Under the chassis of a floor-scrubbing robot, a pair of cheeks carries the cross pins on which the brush deck's two links and the squeegee's arm swing. This is the left cheek. Datum: x forward, y left from the centre line, z up from the floor.

- Chassis underside at z 177, with M5 threads at x −54 and −2, y 20.
- Pins of 9.95 mm along y: links at x −4, z 100.5 and 142.5; arm at x −50, z 90. They don't turn in the cheek.
- Links and arm reach out to y 35.4, plus bush flanges of 1 mm. Pin clips sit just outside y 40.
- A rib under the chassis limits the room at y 48.
- Worst load, when the deck catches on a sill: 520 N aft at the lower link pin and 350 N forward at the upper one.
- Constant spray of water and detergent.
- 1,500 a year.

The cheek must hold three pins in line under a fixed plate, in the wet. An angle in 3.04 mm stainless 304 does it: laser cut, bent once and passivated, with no coating to wear off at the pins.

The upright leg fills y 37 to 40, which leaves about 0.6 mm beside the bush flanges. It is 76 mm long and ends at z 76, so 9 mm of metal remains under the arm's pin. Its lower corners are rounded to 10 mm. The pin holes are 10.3 mm, so that long pins pass through both cheeks.

The foot turns inward, where the threads are. In the sill case the moment at the foot is 520 × 0.0765 − 350 × 0.0345 = 28 N m. Over screws 52 mm apart that is about 540 N on one. The pin bears on its hole with 520 / (10 × 3.04) = 17 MPa.

The part in OpenSCAD (millimetres):

```openscad
// Left keel.

$fn = 96;
eps = 0.01;

PLATE = 3.04;
FLOOR_Z = 180;  // top of the chassis
UNDER_Z = FLOOR_Z - PLATE;
BRUSH_X = 125;
DECK_RISE = 35;
FORK_HALF = 40;
CHEEK_FOOT = 29;
LINK_L = 130;
DECK_PINS_Z = [83, 125];
LINK_ANGLE = asin(DECK_RISE / 2 / LINK_L);
KEEL_PIN_X = BRUSH_X - LINK_L * cos(LINK_ANGLE);
KEEL_PINS_Z = [for (z = DECK_PINS_Z) z + DECK_RISE / 2];
KEEL_X = [-66, 10];
KEEL_BOLTS = [52, 40];
PIN_HOLE = 10.3;
SCREW_HOLE = 5.5;  // ISO 273 clearance hole for M5
ARM_PIVOT = [-50, 90];
TIP_R = 10;

foot_z = UNDER_Z;
tip_z = ARM_PIVOT[1] - 14;
pins = [ARM_PIVOT, for (z = KEEL_PINS_Z) [KEEL_PIN_X, z]];

function arc(centre, r, from, to, steps = 24) =
    [for (i = [0:steps])
        let (a = from + (to - from) * i / steps)
        centre + r * [cos(a), sin(a)]];

// Bent sheet in the YZ plane, with an inside radius of t.
module section(t) {
    bend = [FORK_HALF - 2 * t, foot_z - 2 * t];
    edge_y = FORK_HALF - CHEEK_FOOT;
    polygon(concat(
        [[FORK_HALF, tip_z - eps]],
        arc(bend, 2 * t, 0, 90),
        [[edge_y, foot_z], [edge_y, foot_z - t]],
        arc(bend, t, 90, 0),
        [[FORK_HALF - t, tip_z - eps]]
    ));
}

// Side view in the XZ plane: rounded tip and pin holes.
module cheek() {
    difference() {
        hull() {
            for (x = [KEEL_X[0] + TIP_R, KEEL_X[1] - TIP_R])
                translate([x, tip_z + TIP_R])
                    circle(r = TIP_R);
            translate([KEEL_X[0], foot_z])
                square([KEEL_X[1] - KEEL_X[0], 1]);
        }
        for (pin = pins)
            translate(pin)
                circle(d = PIN_HOLE);
    }
}

difference() {
    intersection() {
        translate([KEEL_X[0] - eps, 0, 0])
            rotate([90, 0, 90])
                linear_extrude(KEEL_X[1] - KEEL_X[0] + 2 * eps)
                    section(PLATE);
        translate([0, FORK_HALF + eps, 0])
            rotate([90, 0, 0])
                linear_extrude(FORK_HALF + eps)
                    cheek();
    }
    for (side = [1, -1])
        translate([(KEEL_X[0] + KEEL_X[1]) / 2 + side * KEEL_BOLTS[0] / 2,
                   KEEL_BOLTS[1] / 2,
                   foot_z - PLATE - eps])
            cylinder(d = SCREW_HOLE, h = PLATE + 2 * eps);
}
```
